This cover closes the underside of a pool robot's motor housing, against 4 m of water and a leak test at 0.5 bar from inside. With x from the centreline and y rearward, the housing's 4 mm wall follows the outside corners (±106, 52), (±106, 136), (±62, 188) and (±62, 312), rounded by 9, 14, 14 and 11 mm; its flange, 11 mm wide outside the wall, takes 3.5 mm screws at (±36, 45.5), (±92, 45.5), (±112.5, 98), (±98, 155.5), (±68.5, 200), (±68.5, 262) and (±36, 318.5); a 3 mm rubber cord seals the joint. The block stands on 8.6 mm chassis bosses, each with a 4.2 mm screw, at (±126, 114), 2.9 mm below the joint, and (±83, 288), 4.4 mm below, of which the front pair must align it lengthwise. A 60 mm motor, tilted 25 degrees, passes 7.9 mm above the joint at y = 218 and needs a support. 20,000 a year.

The leak test loads about 42,000 mm² with 0.05 MPa: 2.1 kN, or 150 N a screw. I mould the cover in glass-filled PBT, which is stiff and takes up little water.

A plain 3.4 mm plate over the 124 mm wide part would bow about 5 mm and open the joint. Six crossed ribs, 2 mm thick and 15 high, make it some 15 times stiffer there. They slope down to a lip that centres the cover in the housing.

The rim is 4.4 mm thick, with a groove 3.9 wide and 2.3 deep that squeezes the cord by 23 per cent. The wide front part still bows most, and the cord's squeeze there must be proved in the test.

Four ears stand on the bosses. The front ones have shallow slots that fit closely lengthwise and leave play sideways. A curved saddle supports the motor.

The model, in build123d:

```python
"""Motor cover."""

import math
from build123d import *

SIDES = (1, -1)
BIG, SMALL = 4.2, 3.5
CLEAR = {BIG: 4.8, SMALL: 4.2}
BOSS = {BIG: 8.6, SMALL: 7.4}
DRAFT = math.tan(math.radians(0.8))
ROOT_BLEND = 0.8
BLOCK_WALL = 4
JOINT_Z = 30
COVER_T = 4.4
FLANGE_W = 11
BLOCK_PLAN = [(106, 52, 9), (106, 136, 14), (62, 188, 14), (62, 312, 11)]
BLOCK_SCREWS = [(36, 45.5), (92, 45.5), (112.5, 98), (98, 155.5), (68.5, 200), (68.5, 262), (36, 318.5)]
BLOCK_EARS, EAR_BOSS, EAR_PILOT, COVER_FIELD = [(126, 114), (83, 288)], 3, 1.5, 3.4
COVER_RIB_X, COVER_RIBS_Y, COVER_RIB_T, COVER_RIB_TOP, COVER_RIB_RAMP = 36, (98, 140, 194, 262), 2, JOINT_Z + 14, 7
CORD_LINE = 0.3
GROOVE_W = 3.9
GROOVE_DEPTH = 2.3
GROOVE_R = 0.5
PUMP_AT = (0, 338, 127)
PUMP_TILT = 25
PUMP_FACE = -62
PUMP_D = 60
PUMP_LENGTH = 95
X, Y, Z = Vector(1, 0, 0), Vector(0, 1, 0), Vector(0, 0, 1)
PUMP = Plane(origin=PUMP_AT, x_dir=-X, z_dir=Y.rotate(Axis.X, PUMP_TILT))
SUB, CUT_TO = Mode.SUBTRACT, Mode.INTERSECT


def rod(at, way, length, d, end_d=None):
    """A cylinder, or a cone that ends at end_d."""
    plane = Plane(origin=at, z_dir=way)
    return Solid.make_cylinder(d / 2, length, plane) if end_d in (None, d) else Solid.make_cone(d / 2, end_d / 2, length, plane)


def post(tip, way, length, d):
    """A drafted boss or core pin that is d across at its tip and grows toward its root."""
    return rod(tip, way, length, d, d + 2 * DRAFT * length)


def box_plan(x0, x1, y0, y1, r=0):
    return [(x0, y0, r), (x1, y0, r), (x1, y1, r), (x0, y1, r)]


def both(half):
    """The whole outline from its right half."""
    return [*half, *[(-p[0], *p[1:]) for p in reversed(half) if p[0]]]


def pair(*shapes):
    return [*shapes, *[s.mirror(Plane.YZ) for s in shapes]]


def outline(corners, inset=0, z=0):
    """A closed outline through corners (u, v, radius), drawn in by inset."""
    spots = [Vector(c[0], c[1], z) for c in corners]
    hand = math.copysign(1, sum(a.cross(b).Z for a, b in zip(spots, spots[1:] + spots[:1])))
    turns = []
    for k, corner in enumerate(corners):
        a, b = (spots[k] - spots[k - 1]).normalized(), (spots[(k + 1) % len(spots)] - spots[k]).normalized()
        bend = math.atan2(a.cross(b).Z, a.dot(b))
        tip = spots[k] + Z.cross(a + b) * (hand * inset / (1 + a.dot(b)))
        if len(corner) > 2 and corner[2] and abs(bend) > 1e-6:
            r = max(corner[2] - inset * math.copysign(1, hand * bend), 0.3)
            run = r * math.tan(abs(bend) / 2)
            turns.append((tip - a * run, tip + (b - a).normalized() * (r / math.cos(bend / 2) - r), tip + b * run))
        else:
            turns.append((tip,))
    edges = []
    for turn, following in zip(turns, turns[1:] + turns[:1]):
        edges += [Edge.make_three_point_arc(*turn)] if len(turn) > 1 else []
        edges.append(Edge.make_line(turn[-1], following[0]))
    return Wire(edges)


def prism(corners, z0, z1, inset=0, end_inset=None, plane=Plane.XY):
    """An outline extruded from z0 to z1 on a plane, drafted if the two insets differ."""
    if end_inset is None:
        return Solid.extrude(plane * Face(outline(corners, inset, z0)), plane.z_dir * (z1 - z0))
    return Solid.make_loft([plane * outline(corners, inset, z0), plane * outline(corners, end_inset, z1)], ruled=True)


def rib(corners, tip, root, plane=Plane.XY):
    """A drafted rib that has its outline at the tip and grows toward the root."""
    return prism(corners, tip, root, 0, -DRAFT * abs(root - tip), plane)


def corners_of(shape, longer=0, where=lambda x, y, z: True, inside=True):
    """The sharp inside or outside corners of a solid that are longer than so much; where picks among them by their middle, on both sides alike."""
    sides, found = {}, []
    for face in shape.faces():
        for edge in face.edges():
            sides.setdefault(edge, []).append((face, edge))
    for (face, edge), (other, _) in [two for two in sides.values() if len(two) == 2 and two[0][1].length > max(longer, 0.01)]:
        p = edge @ 0.5
        if where(abs(p.X), p.Y, p.Z) and face.normal_at(p).cross(other.normal_at(p)).dot(edge % 0.5) * (-1 if inside else 1) > 0.5:
            found.append(edge)
    return found


def eased(shape, radius, longer=0, where=lambda x, y, z: True):
    """A solid with its outside corners rounded; a room so rounded leaves fillets in the walls about it."""
    return shape.fillet(radius, corners_of(shape, longer, where, inside=False))


def on_pump(u, v=0, x=0):
    """The point u along the pump's axis and v above it."""
    return PUMP.from_local_coords((x, v, u))


FLANGE_SCREWS = [(s * x, y) for x, y in BLOCK_SCREWS for s in SIDES]
MOTOR_FACE = PUMP_FACE - BLOCK_WALL


def ear_pilots():
    """Slots under the front ears: on the chassis' bosses they align the motor housing lengthwise."""
    (x, y), r, foot = BLOCK_EARS[0], BOSS[BIG] / 2 + 0.1, JOINT_Z - COVER_T
    return pair(prism(box_plan(x - r - 0.5, x + r + 0.5, y - r, y + r, r - 0.1), foot, foot + EAR_PILOT, -0.1, 0))


def cover_ribs(root):
    """Crossed ribs keep the cover down on its cord, under water and in the leak test; their ends slope to its lip."""
    plan, half, lip = both([corner[:2] for corner in BLOCK_PLAN]), COVER_RIB_T / 2, BLOCK_WALL + 2
    (side, front, _), rear = BLOCK_PLAN[0], BLOCK_PLAN[-1][1]
    with BuildPart() as ribs:
        add([rib(box_plan(-side, side, y - half, y + half), COVER_RIB_TOP, root) for y in COVER_RIBS_Y])
        add(pair(rib(box_plan(COVER_RIB_X - half, COVER_RIB_X + half, front, rear), COVER_RIB_TOP, root)))
        add(prism(plan, root, JOINT_Z + 3, lip).fuse(prism(plan, JOINT_Z + 3, COVER_RIB_TOP, lip, lip + COVER_RIB_RAMP)), mode=CUT_TO)
    return ribs.part


plan, foot, field = both(BLOCK_PLAN), JOINT_Z - COVER_T, JOINT_Z - COVER_T + COVER_FIELD
with BuildPart() as cover:
    add(prism(plan, foot, JOINT_Z, -FLANGE_W, 0.1 - FLANGE_W))
    add(pair(*[prism(box_plan(x - 16, x + 7, y - 8, y + 8, 5), foot, JOINT_Z, 0, 0.1) for x, y in BLOCK_EARS]))
    add(pair(*[post((x, y, JOINT_Z + EAR_BOSS), -Z, EAR_BOSS + 1, 9.6) for x, y in BLOCK_EARS]))
    # The lip that enters the housing, the sunk field with its ribs, and the saddle of the pump motor.
    add(prism(plan, JOINT_Z, JOINT_Z + 3, BLOCK_WALL + 0.4, BLOCK_WALL + 0.9))
    add(prism(plan, field, JOINT_Z + 3, BLOCK_WALL + 2.9, BLOCK_WALL + 2.7), mode=SUB)
    add(cover_ribs(field - 1))
    fillet(corners_of(cover.part, where=lambda x, y, z: abs(z - field) < 0.1), ROOT_BLEND)
    add(rib(box_plan(-20, 20, 217, 219.4), 46, field - 1).cut(rod(on_pump(MOTOR_FACE), -PUMP.z_dir, PUMP_LENGTH, PUMP_D + 0.2)))
    groove = prism(plan, JOINT_Z - GROOVE_DEPTH, JOINT_Z, CORD_LINE - GROOVE_W / 2).cut(prism(plan, foot, JOINT_Z + 1, CORD_LINE + GROOVE_W / 2))
    add(eased(groove.solid(), GROOVE_R, where=lambda x, y, z: z < JOINT_Z - 1), mode=SUB)
    add([*[rod((x, y, foot), Z, COVER_T, CLEAR[SMALL]) for x, y in FLANGE_SCREWS], *pair(*[rod((x, y, foot), Z, COVER_T + EAR_BOSS, CLEAR[BIG]) for x, y in BLOCK_EARS]), *ear_pilots()], mode=SUB)

result = cover.part
```
